An operator's desk stands on two telescopic legs beside a cabinet. You have the fixed lower part of the leg; 80 a year. Heights are from the floor, distances from the cabinet's wall.

- The sliding part is a 50 x 100 tube, its faces 7 and 57 from the wall. Its lower end is at 345 with the desk down and 435 with it fully up.
- Its outer face has M8 threads 30 apart. One of them is always at 505 high, for a clamping knob.
- The leg is screwed to the cabinet by two M6 screws, at 50 and 320 high. They must be reachable from the operator's side.
- A foot plate, its top at 30, is welded underneath.

Somebody leaning on the keyboard puts up to 180 N m on one leg, tipping it away from the wall.

The sliding tube's outer face is 57 from the wall, so a 60 deep tube with 3 mm walls puts its inside face exactly there. The knob then draws the two flat together. The other dimension is 120, which leaves 7 each side of the slider for a plastic glide.

It is 6061 tube, sawn to 530, drilled in a jig, and anodised once the foot plate is welded on. It runs from 30 to 560. That leaves 215 of overlap with the desk down and 125 with it up.

The tipping moment meets two screws 270 apart: 180 / 0.27 gives about 670 N on the upper one, modest for M6. Each screw has a 6.6 hole in the wall-side face and an 11 mm hole opposite, through which its 10 mm head and the key pass. The knob's 9 mm hole is only in the outer face, 55 below the top, where the same moment can pull with 3,300 N; that wall needs a test.

The model, in build123d:

```python
"""Outer column. z is the height from the floor; x runs from the tube's middle toward the operator, so the cabinet's wall is at x = -30."""

from build123d import *

def grid(us, vs):
    return [(u, v) for u in us for v in vs]


CLEAR = {2.5: 2.9, 3: 3.4, 4: 4.5, 5: 5.5, 6: 6.6, 8: 9, 10: 11, 12: 13, 16: 17}
SILL_Z = 30
TUBE, TUBE_WALL, TUBE_R, THICK_TUBE_R = 40, 3, 4, 5
CONSOLE_RAIL_Z = 340
OUTER_COLUMN = (60, 120)
COLUMN_PLATE_T = 8
COLUMN_TOP = 560
COLUMN_KNOB_Z = 505
COLUMN_PLATE_Z = 22
CUT = Mode.SUBTRACT
AXES = {"x": Vector(1, 0, 0), "y": Vector(0, 1, 0), "z": Vector(0, 0, 1)}


def across(axis, at):
    return {"x": Plane.YZ.offset(at), "y": Plane.XZ.offset(-at), "z": Plane.XY.offset(at)}[axis]


def raise_from(axis, span, sketch, mode=Mode.ADD):
    extrude(across(axis, min(span)) * sketch, amount=abs(span[1] - span[0]), dir=AXES[axis], mode=mode)


def rods(axis, points, d, span, mode=Mode.ADD):
    with BuildSketch() as sketch:
        with Locations(*points):
            Circle(d / 2)
    raise_from(axis, span, sketch.sketch, mode)


def holes(axis, points, d, span):
    rods(axis, points, d, span, CUT)


def box_tube(axis, span, size, wall):
    r = TUBE_R if wall == TUBE_WALL else THICK_TUBE_R
    with BuildSketch() as sketch:
        RectangleRounded(*size, r)
        RectangleRounded(size[0] - 2 * wall, size[1] - 2 * wall, r - wall, mode=CUT)
    raise_from(axis, span, sketch.sketch)


HALF_TUBE = TUBE / 2
COLUMN_BOLT_Z = (SILL_Z + HALF_TUBE, CONSOLE_RAIL_Z - HALF_TUBE)

w = OUTER_COLUMN[0] / 2
with BuildPart() as part:
    box_tube("z", (COLUMN_PLATE_Z + COLUMN_PLATE_T, COLUMN_TOP), OUTER_COLUMN, TUBE_WALL)
    holes("x", grid((0,), COLUMN_BOLT_Z), CLEAR[6], (-w, 0))
    holes("x", grid((0,), COLUMN_BOLT_Z), 11, (0, w))
    holes("x", [(0, COLUMN_KNOB_Z)], CLEAR[8], (0, w))

result = part.part
```
